- Job: the visible top and edge of a floor lamp's round base. It hides a painted iron weight and matches a chromed pole.
- Datum: the floor and the pole's axis.
- The weight below has a flat hub, Ø30, 27.4 mm above the floor. Beyond Ø36 its dome falls from 26.9 mm to 17.4 mm at its Ø275 edge.
- A steel collar, Ø22, presses on the cover over the hub. Its M10 stud passes through to a nut under the weight.
- The lamp must stand on the weight's pad, never on the cover.
- People will rest a foot on it; it must not stay dented.
- The base must fit a 320 mm circle.
- Dry rooms; 50,000 a year.

Only the clamp at its centre loads this shallow dish for long, and the iron backs it under a foot, so thin sheet will do: 0.6 mm DC01 steel, blanked with its hole, drawn in one stroke, trimmed and chromed.

- The top is flat to a radius of 15 mm, to lie on the hub under the collar. The hole is Ø11 for the M10 stud.
- From there it falls 9.5 mm to the rim in one arc. The crown stiffens the sheet against popping in and out, and follows the dome about 0.5 mm above it, widening over the outer part to 0.8 mm at the dome's edge. A foot bends the cover by that much before the iron takes the load.
- At Ø280 the inside clears the weight by 1.9 mm all round.
- The outer corner has a radius of 2.5 mm, which leaves 1.9 mm inside, about three thicknesses, for the draw.
- The skirt ends 1.5 mm above the floor, so the pad carries the lamp.

The model, in FreeCAD:

```python
"""Base cover."""

import math

import FreeCAD as App
import Part
from FreeCAD import Vector

BASE_D = 280
BASE_RIM = 18.5
BASE_TOP = 28
BASE_FLAT_R = 15
BASE_CORNER = 2.5
SKIRT_GAP = 1.5
COVER_T = 0.6
STUD_HOLE = 11


def arc_point(center, radius, angle):
    """The point at an angle from +X on a circle in the XZ plane."""
    return center + Vector(radius * math.cos(angle), 0, radius * math.sin(angle))


def base_form(inset):
    """The solid under the cover's outside, or with inset under its inside."""
    r, top = BASE_D / 2 - inset, BASE_TOP - inset
    corner = BASE_CORNER - inset

    # The crown's arc is level at the flat and aims at the rim
    drop = BASE_TOP - BASE_RIM
    crown_r = ((r - BASE_FLAT_R) ** 2 + drop**2) / (2 * drop)
    crown_z = top - crown_r

    # The corner's arc touches the crown from inside, and the skirt
    dx = r - corner - BASE_FLAT_R
    dz = math.sqrt((crown_r - corner) ** 2 - dx**2)
    touch = math.atan2(dz, dx)

    crown_center = Vector(BASE_FLAT_R, 0, crown_z)
    corner_center = crown_center + Vector(dx, 0, dz)

    p1 = Vector(0, 0, SKIRT_GAP)
    p2 = Vector(0, 0, top)
    p3 = Vector(BASE_FLAT_R, 0, top)
    p4 = arc_point(crown_center, crown_r, touch)
    p5 = Vector(r, 0, crown_z + dz)
    p6 = Vector(r, 0, SKIRT_GAP)
    crown_mid = arc_point(crown_center, crown_r, (math.pi / 2 + touch) / 2)
    corner_mid = arc_point(corner_center, corner, touch / 2)

    profile = Part.Wire(
        [
            Part.LineSegment(p1, p2).toShape(),
            Part.LineSegment(p2, p3).toShape(),
            Part.Arc(p3, crown_mid, p4).toShape(),
            Part.Arc(p4, corner_mid, p5).toShape(),
            Part.LineSegment(p5, p6).toShape(),
            Part.LineSegment(p6, p1).toShape(),
        ]
    )
    return Part.Face(profile).revolve(Vector(0, 0, 0), Vector(0, 0, 1), 360)


stud_hole = Part.makeCylinder(STUD_HOLE / 2, BASE_TOP + 1)
cover = base_form(0).cut(base_form(COVER_T)).cut(stud_hole)

result = cover
Part.show(result)
```
